Datum: x outward from the robot's middle, z above the floor, seam at y = 0. This is the front half of the right arm.
- Shoulder peg: 10 across, along x at z = 100, ending at x = 47.2. Its flange, 13 across, lies at x = 42.8 to 44.2. Beyond it an O-ring of 1.5 cord sits on a 7.65 groove, up to x = 46.2; squeezed about 15%, it lets the arm slip.
- Rear half: 2.3 screws from behind at (51.4, 100) and (50.5, 80.5). Their wells reach past the seam, to y = -0.5 and -2.
- Hand: 14.4 across at (53.2, 67.3), upright. Its wrist joint slopes 13°, down toward the outside, and so does its inner flange of 16.6 by 1.1. Two lugs on the flange, 5.7 wide across the seam and 1.4 high, keep the hand from turning.
- Bonded on: a shoulder cap with two 2 mm pegs and a forearm guard with one at (58.8, 78.4).
- Torso: side at about x = 37. A slot round the peg, radius 8.7, ends 65° before and behind the top; the arm must stop at ±45°. Inside, a rib round the peg has its outer face at x = 31.9.
- Load: 70 N across the hand, z = 57.5. 100,000 a year.

Closing two halves round the peg and the hand traps both without extra fasteners. The half is injection moulded in ABS, 1.5 thick, with all its features along y.

At the shoulder a rib at x = 41.0 to 42.6 sits behind the peg's flange and takes an outward pull. A second rib forms a 10.2 bore round the O-ring. On the 7.65 groove that leaves 1.28 for the 1.5 cord, the squeeze asked for.

A lug of radius 8.4 reaches into the torso's slot. This half's share spans 20° forward from the top, so it meets the slot's end, at 65°, after 45° of swing. This stop is too weak: 70 N fore or aft on the hand, 42.5 below the peg, puts 2.98 N m on it, or 441 N at a mean radius of 6.75. Acting 1.3 from the root, that bends the two halves' lugs, each 2.4 wide and 3.3 high, to about 90 MPa, and ABS yields at about 40. Moulded whole on one half, a lug 4.7 wide would still see about 47, so no ABS lug that fits this slot will do. The lugs also stand on a wall of 1.5 with a hollow behind it: 441 N acting 2.05 from the wall's middle is 0.90 N m, which on a strip 8 by 1.5 in each half makes about 150 MPa.

A share of 45° in a slot that ends at 90° is no cure. The load then comes at 45° to the seam, 312 N across it and 312 N upward. Acting 3.6 away, that bends a level rib behind each lug, 2.4 thick and 8 deep, to about 95 MPa, even if both halves share it.

The choice is therefore the lead engineer's, and this half shouldn't be tooled before it is made. A stop farther from the peg is the likeliest way: at a radius of 20 the load falls to 149 N. It needs a new place on both torso and arm, and its own sums for lug and walls.

The side toward the torso is flat and falls away by 7° to the front, to swing clear. Two 2 mm pegs line up the halves, and two bosses with 1.8 pilots take the screws. A rib above the wrist lies on the hand's flange. The guard sits in a shallow recess framed by a bead 0.4 proud.

The model, in FreeCAD:

```python
"""Right arm front."""

import math
import FreeCAD as App
import Part
from FreeCAD import Vector

FAR = 60  # past every shell
LIMB_WALL = 1.5
RIB = 1.2
DRAFT, LEAST_DRAFT, BOSS_DRAFT = 0.7, 0.55, 1
LEAD = 0.3  # lead-in of bores, pegs and journals
PILOT, BOSS_D = 1.8, 4.4  # for 2.3 mm tapping screws
PEG_D, PEG_L, PEG_BOSS = 2.0, 2.5, 2.8  # locating pegs
RUN = 0.2
SHOULDER_Z = 100
FORK_X = (28.3, 30.1)
SHOULDER_PEG_D = 10
SHOULDER_PEG_END = 47.2
SHOULDER_RIB = 1.6
BEARING_X = FORK_X[1] + RUN
ARM_FLANGE_X = (42.8, 44.2)
RING_X = (44.2, 46.2)
ARM_LUG_R = 8.4
ARM_LUG_HALF = 20  # degrees, each half's share; too weak for 70 N on the hand
ARM_LUG_X = BEARING_X + SHOULDER_RIB + 0.3  # when the arm is spread, the lug's end bears on the torso's rib
SHOULDER_AT, SHOULDER_R, SHOULDER_DEPTH, SHOULDER_EDGE = (43, 100.4), 12.8, 9.5, 2
SHOULDER_FLAT, SHOULDER_LEAN, SHOULDER_RELIEF = 5.1, 17, 7  # the side that faces the torso; it falls away to front and rear, to swing clear
UPPER_ARM = [(52, 104), (46, 102), (42.6, 95), (43.5, 86), (50, 80), (58, 81), (61.9, 88), (61.2, 95.5), (58, 101.2)]
UPPER_ARM_AT, UPPER_ARM_DEPTH = (52, 92), 8
FOREARM = [(55, 91), (47, 90.2), (43.3, 86), (42, 78), (43, 69), (47, 61.5), (55, 59), (62, 62), (66, 68.6), (67.1, 77), (65.9, 85.4), (62, 90)]
FOREARM_AT, FOREARM_DEPTH, ARM_FULL = (54.6, 77), 12.5, 2.4
WRIST_AT, WRIST_SLOPE = (53.2, 67.3), 13
CAP_PEGS = [(3.3, 7.3), (3.3, -7.3)]
GUARD = [(53.6, 73.8), (69, 66.9), (69, 86.5), (53.6, 83.2)]
GUARD_SUNK = 0.5
GUARD_PEG = (58.8, 78.4)
GUARD_RIM, GUARD_RIM_PROUD = 1.4, 0.4  # a bead of the forearm frames the guard
HAND_D = 14.4
HAND_FLANGE_T = 1.1
HAND_KEY = 3
HAND_SEAT = LIMB_WALL + 0.2
ARM_SCREWS, ARM_PEGS = [(51.4, SHOULDER_Z, -0.5), (50.5, 80.5, -2)], [(58.6, 91), (62.5, 76)]


def polar(r, angle):
    """A point about the shoulder's axis, in the plane where the stop lug starts."""
    a = math.radians(angle)
    return Vector(ARM_LUG_X, r * math.cos(a), SHOULDER_Z + r * math.sin(a))


def guard_outline(y, by):
    """The guard's outline at y, with rounded corners, grown all round."""
    corners = [Vector(x, y, z) for x, z in GUARD]
    radius = 1
    bends = []
    for k, corner in enumerate(corners):
        back = (corners[k - 1] - corner).normalize()
        ahead = (corners[(k + 1) % len(corners)] - corner).normalize()
        inward = (back + ahead).normalize()
        centre = corner + inward * (radius / math.sin(back.getAngle(ahead) / 2))
        start, end = [(way * inward.dot(way) - inward).normalize() for way in (back, ahead)]
        bends.append([centre + out * (radius + by) for out in (start, inward * -1, end)])
    edges = []
    for bend, following in zip(bends, bends[1:] + bends[:1]):
        edges += [Part.Arc(*bend).toShape(), Part.makeLine(bend[2], following[0])]
    return Part.Face(Part.Wire(edges))


def prism(x0, x1, z0, z1, y0, y1, draft):
    """An oblong in x and z drawn forward from y0 to y1, narrowing by the draft."""
    less = (y0 - y1) * math.tan(math.radians(draft))
    return Part.makeWedge(x0 + less, y1, z0 + less, z0, x0, x1 - less, y0, z1 - less, z1, x1)


def post(x, z, d, y0, y1, draft=0):
    """A round boss or hole along y, d across at y0; it widens toward y1 by the draft."""
    foot, way, length = Vector(x, y0, z), Vector(0, y1 - y0, 0), abs(y1 - y0)
    if draft:
        solid = Part.makeCone(d / 2, d / 2 + length * math.tan(math.radians(draft)), length, foot, way)
    else:
        solid = Part.makeCylinder(d / 2, length, foot, way)
    return solid.rotated(foot, Vector(0, 1, 0), -53)  # keeps the seam line clear of the flats


def seam_peg(x, z):
    """It stands out of a front shell into the rear one."""
    solid = post(x, z, PEG_D, -1, PEG_L)
    return solid.makeChamfer(LEAD, [e for e in solid.Edges if e.BoundBox.YMin > PEG_L - 0.1])


def web(x0, x1, z0, z1, y0, y1):
    """A rib of that section at its edge y0, thickening toward its root y1."""
    return prism(x0, x1, z0, z1, y0, y1, -LEAST_DRAFT)


def outline(points, inset, count):
    """Even points on the closed curve through the given ones, moved inward."""
    curve = Part.BSplineCurve()
    curve.interpolate(Points=[Vector(x, 0, z) for x, z in points], PeriodicFlag=True)
    edge = curve.toShape()
    rim = []
    for k in range(count):
        u = edge.getParameterByLength(edge.Length * k / count)
        along = edge.tangentAt(u)
        rim.append(edge.valueAt(u) + Vector(-along.z, 0, along.x) * inset)
    return rim


def dome(points, centre, depth, full, inset=0, count=28):
    """A front half body: its outline at y = 0 shrinks toward the centre along a superellipse, and leans in from the start for draft."""
    rim, middle = outline(points, inset, count), Vector(centre[0], 0, centre[1])
    sections = []
    for angle in (0, 7, 15, 24, 33, 42, 51, 60, 69, 77, 83, 88):
        c, s = math.cos(math.radians(angle)), math.sin(math.radians(angle))
        reach = (c**full + s**full) ** (-1 / full)
        size = reach * c * (1 - 0.012 * s * c)
        level = Vector(0, -(depth - inset) * reach * s, 0)
        curve = Part.BSplineCurve()
        curve.interpolate(
            Points=[middle + (p - middle) * size + level for p in rim],
            PeriodicFlag=True,
            Parameters=[float(k) for k in range(count + 1)],
        )
        sections.append(Part.Wire([curve.toShape()]))
    return Part.makeLoft(sections, True, False, False, 8)


def relief(body, face, bevel):
    """A patch of the forearm inside an outline, with bevelled edges."""
    patch = body.common(face.extrude(Vector(0, -FAR, 0))).Solids[0]
    skin = max([f for f in patch.Faces if isinstance(f.Surface, Part.BSplineSurface)], key=lambda f: f.Area)
    # only the outline's edges, not those that run to the tip of the dome
    edges = [
        e for e in skin.Edges
        if e.CenterOfMass.y < -0.1
        and all(math.hypot(v.X - FOREARM_AT[0], v.Z - FOREARM_AT[1]) > 1 for v in e.Vertexes)
    ]
    return patch.makeChamfer(bevel, edges)


def screw_boss(x, z, y):
    return post(x, z, BOSS_D, y, -FAR, BOSS_DRAFT)


def pilot(x, z, y0, y1, d=PILOT):
    return post(x, z, d + 0.05, y0, y1, -DRAFT)


def shoulder_frame():
    return App.Placement(Vector(SHOULDER_AT[0], 0, SHOULDER_AT[1]), App.Rotation(Vector(0, 1, 0), -SHOULDER_LEAN)).toMatrix()


def wrist_frame():
    return App.Placement(Vector(WRIST_AT[0], 0, WRIST_AT[1]), App.Rotation(Vector(0, 1, 0), WRIST_SLOPE)).toMatrix()


def forearm_body(inset=0):
    return dome(FOREARM, FOREARM_AT, FOREARM_DEPTH, ARM_FULL, inset, 20)


def arm_skin(inset=0):
    """The front half of the right arm: shoulder barrel, upper arm and forearm."""
    barrel = post(0, 0, 2 * (SHOULDER_R - inset), 0, inset - SHOULDER_DEPTH, -1.5)
    barrel = barrel.makeFillet(max(SHOULDER_EDGE - inset, 0.6), [e for e in barrel.Edges if e.BoundBox.YMax < -1])
    shoulder = barrel.common(prism(inset - SHOULDER_FLAT, FAR, -FAR, FAR, 0, -SHOULDER_R, SHOULDER_RELIEF))
    shoulder = shoulder.transformed(shoulder_frame())
    upper = dome(UPPER_ARM, UPPER_ARM_AT, UPPER_ARM_DEPTH, 2.1, inset, 16)
    forearm = forearm_body(inset).common(prism(-FAR, FAR, inset, FAR, 0, -FAR, DRAFT).transformed(wrist_frame()))
    return shoulder.fuse(upper).fuse(forearm).Solids[0]


def arm_notches():
    """The openings that straddle the seam: shoulder peg and wrist."""
    axis = Vector(0, 0, SHOULDER_Z)
    shoulder = Part.makeCylinder((SHOULDER_PEG_D + RUN) / 2, SHOULDER_PEG_END, axis, Vector(1, 0, 0))
    shoulder = shoulder.rotated(axis, Vector(1, 0, 0), -90)
    foot = Vector(WRIST_AT[0], 0, 0)
    wrist = Part.makeCylinder((HAND_D + 0.3) / 2, SHOULDER_Z, foot).rotated(foot, Vector(0, 0, 1), 53)
    below = Part.makeBox(4 * FAR, 2 * FAR, 2 * FAR + HAND_SEAT + 0.5, Vector(-2 * FAR, -FAR, -2 * FAR))
    return [shoulder, wrist.common(below.transformed(wrist_frame())).Solids[0]]


def guard_recess():
    return guard_outline(1, 0.1).extrude(Vector(0, -1 - FAR, 0)).cut(forearm_body(GUARD_SUNK)).Solids


def stop_lug():
    a, b, c = [polar(ARM_LUG_R, angle) for angle in (90, 90 + ARM_LUG_HALF / 2, 90 + ARM_LUG_HALF)]
    axis = polar(0, 0)
    sector = Part.Face(Part.Wire([Part.makeLine(axis, a), Part.Arc(a, b, c).toShape(), Part.makeLine(c, axis)]))
    return sector.extrude(Vector(SHOULDER_AT[0] - ARM_LUG_X, 0, 0))


def arm_half():
    seat, catch, ring_rib = HAND_SEAT + HAND_FLANGE_T + 0.1, ARM_FLANGE_X[0] - RUN, SHOULDER_PEG_D / 2 + 1.6
    half = arm_skin().fuse(stop_lug()).removeSplitter()
    half = half.fuse(relief(forearm_body(-GUARD_RIM_PROUD), guard_outline(0, GUARD_RIM), GUARD_RIM_PROUD + 0.2))
    half = half.cut(guard_recess())
    for u, v in ARM_PEGS:
        half = half.fuse(seam_peg(u, v))

    features = [web(-7.5, 7.5, seat, seat + RIB, -HAND_KEY, -14).transformed(wrist_frame())]  # lies on the hand's flange, beside its lugs
    features += [web(catch - SHOULDER_RIB, catch, SHOULDER_Z - 14, SHOULDER_Z + 14, 0, -SHOULDER_DEPTH)]  # behind the shoulder peg's flange
    features += [web(RING_X[0] + RUN, RING_X[1] + 3 * RUN, SHOULDER_Z - ring_rib, SHOULDER_Z + ring_rib, 0, -SHOULDER_DEPTH)]  # round the friction ring
    features += [post(u, v, PEG_BOSS, 0, -FAR, BOSS_DRAFT) for u, v in ARM_PEGS]
    features += [screw_boss(*s) for s in ARM_SCREWS]

    holes = [pilot(x, z, y, y - 7.7) for x, z, y in ARM_SCREWS]
    holes += [
        post(u, v, PEG_D + 0.1, -SHOULDER_DEPTH - 1, -SHOULDER_DEPTH + LIMB_WALL + 0.2).transformed(shoulder_frame())
        for u, v in CAP_PEGS
    ]
    holes += [post(*GUARD_PEG, PEG_D + 0.1, -9, -FAR)]

    half = half.cut(arm_skin(LIMB_WALL).cut(features))
    return half.cut(arm_notches() + holes)


result = arm_half()
Part.show(result)
```
